A hardened pinion turns at up to 324 rpm on a fixed 27.97 mm shaft, carried by three needle cages of 28 × 34 × 17 mm, and a spacer must keep these apart. The pinion's bore is 34 mm wide and 93 mm long. From its inner end, a gear sits over the first 26 mm and the teeth over the last 40 mm; one cage belongs under the gear and two under the teeth. Fixed faces stand 0.3 mm beyond each end of the bore and hold the row in place. Oil enters through a 3 mm hole in the pinion, 43 mm from the inner end, and must reach all the cages. The spacer carries no load but light end thrust. Yearly need: 400.

Three cages take 51 mm of the 93.6 mm between the fixed faces. A 41 mm spacer fills the rest but for 1.6 mm, so the cages are never pinched, yet cannot wander from under gear and teeth.

It is a plain sleeve turned from S355 tube. Nothing rolls on it, so it needs no hardening.

The oil hole opens over the spacer, and the diameters let the oil past. The outside is 33 mm, which leaves 0.5 mm all round in the 34 mm bore as a channel to the cages at both ends. The inside is 28.3 mm, so the sleeve slides over the shaft with 0.33 mm of play. The wall of 2.35 mm gives the cages a flat end face to run against, and 0.5 mm chamfers keep its edges from scraping shaft or bore.

CAD program (CadQuery, mm):

```python
"""Cage spacer."""

import cadquery as cq


def sleeve(outer, inner, length, edge=0.5):
    return (
        cq.Workplane("XY")
        .circle(outer / 2)
        .circle(inner / 2)
        .extrude(length)
        .faces("<Z or >Z")
        .edges()
        .chamfer(edge)
    )


CAGE_SPACER = (33, 28.3, 41)

result = sleeve(*CAGE_SPACER)
```
